Three wires leave a servo that must survive a metre of water. This part brings them through the end wall. Heights are from the joint face between housing and cover.

- Wires: three, 1.7 mm over the insulation, side by side
- Wall: 2.25 mm thick, with a notch open to the joint face, 7.6 wide there and 3 high, sides leaning in 5°, upper corners rounded 1 mm
- The cover's O-ring crosses the notch along the joint face and must meet no step
- Inside, the cover leaves a gap 10.4 mm wide
- The lead gets pulled and bent, mostly downward
- Mud, washing, grease from the gears
- 20,000 a year

Two leaks have to be closed: around the wires and around the notch. I mould the boot in NBR, which stands grease.

The neck follows the notch but is 0.1 mm smaller at the sides and top, which leaves room for a bed of sealant. Its lower face is flush with the joint, so the O-ring runs on without a step.

Outside, the root is 8.4 mm wide. Inside, a flange is 10 mm wide and 1.2 mm thick. Both are wider than the notch, so a pull on the lead cannot draw the boot through.

The wires seal in the tail, where 1.4 mm holes squeeze them by 18% and the rubber is free to swell. In the neck the notch confines the rubber, so the holes there are 1.6 mm. At 2.1 mm pitch, 0.5 mm of rubber stays between them.

The tail is 5.2 mm long, tapers, and droops 0.9 mm, the way the lead bends.

CAD program (CadQuery, mm):

```python
"""Boot. Its origin lies on the case's end wall, at the middle wire; the wires leave toward -x."""

import cadquery as cq

CASE_L = 66
LOW_JOINT_Z = 3
SEAL_L = 62.6
GROOVE_W = 1.3
LIP_PLAY = 0.1
WALL_LINE = -GROOVE_W / 2 + LIP_PLAY
BOOT_Z, NOTCH_W, NOTCH_H, NOTCH_R, NOTCH_TAPER, BOND_LINE = 4.45, 7.6, 3, 1, 5, 0.1
BOOT_L, BOOT_ROOT, BOOT_ROOT_TOP, BOOT_TIP, BOOT_DROOP = 5.2, (8.4, 4), 6.2, (6.8, 3.3), 0.9
BOOT_FLANGE_W, BOOT_FLANGE_H, BOOT_FLANGE_T, BOOT_HOLE, BOOT_PITCH = 10, 4.2, 1.2, 1.6, 2.1
BOOT_SEAL_HOLE = 1.4  # the wires seal in the tail, where the rubber is free to swell


def notch(inset=0):
    """The boot's notch, standing on the joint face; its sides and top moved inward."""
    height = NOTCH_H - inset
    return (
        cq.Sketch()
        .push([(0, height / 2)])
        .trapezoid(NOTCH_W - 2 * inset, height, 90 - NOTCH_TAPER)
        .reset()
        .vertices(">Y")
        .fillet(NOTCH_R - inset)
        .reset()
    )


def boot_passage(d):
    """A hole for each wire."""
    return cq.Workplane("YZ").rarray(BOOT_PITCH, 1, 3, 1).circle(d / 2)


wall = CASE_L / 2 - SEAL_L / 2 - WALL_LINE
root = cq.Sketch().rect(*BOOT_ROOT).vertices().fillet(0.9).reset()
tip = cq.Sketch().rect(*BOOT_TIP).vertices().fillet(0.7).reset()
boot = (
    cq.Workplane("YZ")
    .placeSketch(
        root.moved(cq.Location((0, BOOT_ROOT_TOP - BOOT_Z - BOOT_ROOT[1] / 2, 0))),
        tip.moved(cq.Location((0, -BOOT_DROOP, -BOOT_L))),
    )
    .loft()
)

# Neck and inner flange, which grip the wall
neck = (
    cq.Workplane("YZ", origin=(0, 0, LOW_JOINT_Z - BOOT_Z))
    .placeSketch(notch(BOND_LINE))
    .extrude(wall)
)
flange = (
    cq.Workplane("YZ", origin=(wall, 0, LOW_JOINT_Z - BOOT_Z + BOOT_FLANGE_H / 2))
    .rect(BOOT_FLANGE_W, BOOT_FLANGE_H)
    .extrude(BOOT_FLANGE_T)
    .edges("|X and >Z")
    .fillet(1)
)
boot = boot.union(neck).union(flange)

boot = boot.cut(boot_passage(BOOT_HOLE).extrude(wall + BOOT_FLANGE_T))
for outline in boot_passage(BOOT_SEAL_HOLE).vals():
    boot = boot.cut(cq.Solid.extrudeLinear(outline, [], cq.Vector(-BOOT_L, 0, -BOOT_DROOP) * 2))

result = boot
```
